A valve box has to ride on top of a gripper frame, and this part spans the frame to carry it. The frame's two steel side beams are 60 mm wide, with their centre lines 370 mm either side of the middle and their tops at z = 0. Nothing supports the span between them.

The box weighs 2.4 kg. Its two feet are 40 mm wide and 3 mm thick, each with a 6.6 mm hole for an M6 screw, 165 mm either side of the middle. Screws can only be reached from above. The robot swings the frame about all day, so allow three times the weight. 400 a year.

A flat bar is enough for a 2.4 kg box. I cut it by laser from 8 mm S235 plate, 40 mm wide like the box's feet and 770 mm long, with corners of 6 mm radius.

Each end lies 45 mm deep on its side beam and leaves 15 mm of the beam's top free for a weld. The clear span is 680 mm. Each foot puts 12 N on the bar, 175 mm from the beam, so at three times the weight the bending stress is 36 × 175 / 427 = 15 MPa, and the bar's own weight adds 10. The sag at rest is about 0.5 mm, even if the ends are taken as free to tilt.

The thickness also gives the screws their thread. Two M6 holes are tapped right through the 8 mm, 165 mm either side of the middle, so the box goes on from above without nuts.

The model, in OpenSCAD:

```openscad
// Valve bar.

$fn = 96;

eps = 1;

valve_bar = [40, 770, 8];
corner_r = 6;
valve_taps = [[0, 165], [0, -165]];
valve_tap_d = 6;


// A rectangle about the origin whose corners are rounded.
module oblong(size, r) {
    offset(r = r)
        offset(delta = -r)
            square(size, center = true);
}


difference() {
    linear_extrude(height = valve_bar[2])
        oblong([valve_bar[0], valve_bar[1]], corner_r);

    // tapped through
    for (p = valve_taps)
        translate([p[0], p[1], -eps])
            cylinder(d = valve_tap_d, h = valve_bar[2] + 2 * eps);
}
```
